- Turns the rubber band of a small tracked robot, at up to 100 rpm.
- Datum: end face of the servo's gear tower, on the shaft axis; distances run outward, mm.
- Servo horn: two arms, 32 tip to tip, 7 wide at the hub and 4 at the tips, 1.5 thick. Its outer face is at 5.1; screw holes lie 10 from the axis.
- The horn's centre screw, head 3.8 across, goes in from outside after the wheel is on.
- Gear tower: reaches 8.8 from the axis and stands still.
- Outer support: 684 ball bearing, 4 x 9 x 4, from 7.7 to 11.7 on a fixed stub. A nut behind it starts at 12.6.
- Band: 5.7 round cord, centred at 6.1, 64 over the band. Fixed screws pass 33 from the axis.
- Loads: 0.18 N m, 12 N band pull, 25 N from a hand pressing on the robot.
- Dusty classroom floors; 200 a year.

Torque enters through the horn, so the inner face has a pocket of its outline, 5 mm deep, with 0.1 mm of play all round. Two tapping screws 10 mm from the axis hold it. At 0.18 N m they would see 9 N each even without the pocket's help.

The wheel is 12 mm wide. A 1 mm recess keeps it off the standing gear tower, which would otherwise clear it by 0.1 mm.

The bearing presses into a seat reamed to 8.95 mm, against a shoulder with a 7.5 mm bore. The centre screw's head passes through the bearing's 4 mm bore.

The round groove is 5.9 mm wide and leaves the cord 1.25 mm proud of the rim, so only rubber touches the floor.

It is PETG, printed with the outer face down. Four pockets from the inner face leave a 3 mm web, a narrow rib and a 12.5 mm bar round the horn.

CAD program (FreeCAD, mm):

```python
"""Drive wheel. z = 0 is its inner face, 0.1 mm outward of the gear tower's end face, and z runs outward."""

import FreeCAD as App
import Part
from FreeCAD import Vector
from math import acos, cos, degrees, radians, sin


def polar(start, length, angle):
    """The point that lies a length from start, at an angle."""
    return start + Vector(length * cos(radians(angle)), length * sin(radians(angle)), 0)


WASHER_T = 0.8
SMALL_PILOT_D = 1.3
BEARING_D = 9
BEARING_W = 4
SLEEVE_LENGTH = 14
LEAD_IN = 0.4
FIT = 0.2
CORD = 5.7  # O-ring 100 x 5.7, stretched 4 %
DRIVE_OVER_BAND = 64
BAND_PROUD, GROOVE_W = 1.25, 5.9
WHEEL_W, WHEEL_EDGE = 12, 0.6
END_PLAY = 0.4
BEARING_SEAT_D, BEARING_SUNK, BEARING_SHOULDER_D = BEARING_D - 0.05, 0.4, 7.5  # the shoulder meets the outer ring only
TOWER_RECESS_D, TOWER_RECESS = 25, 1  # room for the servo's gear tower
WEB_T, RIM_T, WHEEL_RIB, HORN_BAR, HUB_D = 3, 5, 2, 12.5, 14  # the wheels are hollowed from the inner face
HULL_IN, WALL_T, STANDOFF, PLATE_T = 35.5, 2, 5.5, 3
HULL_OUT = HULL_IN + WALL_T
INNER_IN = HULL_OUT + STANDOFF
INNER_OUT = INNER_IN + PLATE_T
SLEEVE_IN = INNER_OUT + WASHER_T
SLEEVE_OUT = SLEEVE_IN + SLEEVE_LENGTH
WHEEL_OUT = SLEEVE_OUT - END_PLAY / 2
WHEEL_IN = WHEEL_OUT - WHEEL_W
PAD_H = 2
SERVO_FLANGE_T = 2.5
SERVO_BASE = -18.5 - SERVO_FLANGE_T
SPLINE_TOP = SERVO_BASE + 32.5
SERVO_Y = INNER_IN - PAD_H
HORN_HUB_D = 7
HORN_TIP_D = 4
HORN_REACH = 14
HORN_TOP = SPLINE_TOP + 1.1
HORN_POCKET = SERVO_Y + HORN_TOP - WHEEL_IN
HORN_SCREW_R, HORN_SCREW_DEPTH = 10, 4.2


def wheel_section(over_band, hub):
    """Half the section of a grooved wheel: x is the radius, z runs from the inner face outward. hub: the corners from the outer face through the bore to the inner face."""
    rim = over_band / 2 - BAND_PROUD
    groove_r = GROOVE_W / 2
    groove_x = over_band / 2 - CORD + groove_r
    low, middle, high = WHEEL_W / 2 - groove_r, WHEEL_W / 2, WHEEL_W / 2 + groove_r
    points = [(groove_x, high), (rim, high), (rim, WHEEL_W - WHEEL_EDGE), (rim - WHEEL_EDGE, WHEEL_W), *hub,
              (rim - WHEEL_EDGE, 0), (rim, WHEEL_EDGE), (rim, low), (groove_x, low)]
    sides = Part.makePolygon([Vector(x, 0, z) for x, z in points])
    groove = Part.Arc(Vector(groove_x, 0, low), Vector(groove_x - groove_r, 0, middle), Vector(groove_x, 0, high))
    return Part.Face(Part.Wire([*sides.Edges, groove.toShape()]))


def wheel_hollow(over_band, bar, depth):
    """The four pockets between a wheel's hub, ribs and rim; bar is the width of the rib along x."""
    pockets = Part.makeCylinder(over_band / 2 - CORD - RIM_T, depth)
    pockets = pockets.cut(Part.makeCylinder(HUB_D / 2, depth))
    pockets = pockets.cut(Part.makeBox(over_band, bar, depth, Vector(-over_band / 2, -bar / 2, 0)))
    pockets = pockets.cut(Part.makeBox(WHEEL_RIB, over_band, depth, Vector(-WHEEL_RIB / 2, -over_band / 2, 0)))
    corners = [e for e in pockets.Edges if e.BoundBox.ZLength > depth / 2]
    return pockets.makeFillet(WHEEL_RIB / 2, corners)


def horn_outline(play=0):
    """The servo's two-arm horn, seen along the shaft."""
    hub_r, tip_r = HORN_HUB_D / 2 + play, HORN_TIP_D / 2 + play
    spread = degrees(acos((hub_r - tip_r) / HORN_REACH))
    centre, right, left = Vector(0, 0, 0), Vector(HORN_REACH, 0, 0), Vector(-HORN_REACH, 0, 0)
    arcs = [
        Part.Arc(*(polar(c, r, angle) for angle in angles))
        for c, r, angles in (
            (right, tip_r, (-spread, 0, spread)),
            (centre, hub_r, (spread, 90, 180 - spread)),
            (left, tip_r, (180 - spread, 180, 180 + spread)),
            (centre, hub_r, (180 + spread, 270, 360 - spread)),
        )
    ]
    edges = []
    for arc, following in zip(arcs, [*arcs[1:], arcs[0]]):
        edges += [arc.toShape(), Part.LineSegment(arc.EndPoint, following.StartPoint).toShape()]
    return Part.Face(Part.Wire(edges))


seat, shoulder, floor = BEARING_SEAT_D / 2, BEARING_SHOULDER_D / 2, WHEEL_W - BEARING_SUNK - BEARING_W
hub = [(seat + LEAD_IN, WHEEL_W), (seat, WHEEL_W - LEAD_IN), (seat, floor), (shoulder, floor), (shoulder, 0)]
wheel = wheel_section(DRIVE_OVER_BAND, hub).revolve(Vector(0, 0, 0), Vector(0, 0, 1), 360)
wheel = wheel.cut(wheel_hollow(DRIVE_OVER_BAND, HORN_BAR, WHEEL_W - WEB_T))
wheel = wheel.cut(Part.makeCylinder(TOWER_RECESS_D / 2, TOWER_RECESS))
wheel = wheel.cut(horn_outline(FIT / 2).extrude(Vector(0, 0, HORN_POCKET)))
for x in (-HORN_SCREW_R, HORN_SCREW_R):
    wheel = wheel.cut(Part.makeCylinder(SMALL_PILOT_D / 2, HORN_SCREW_DEPTH, Vector(x, 0, HORN_POCKET)))

result = wheel
Part.show(result)
```
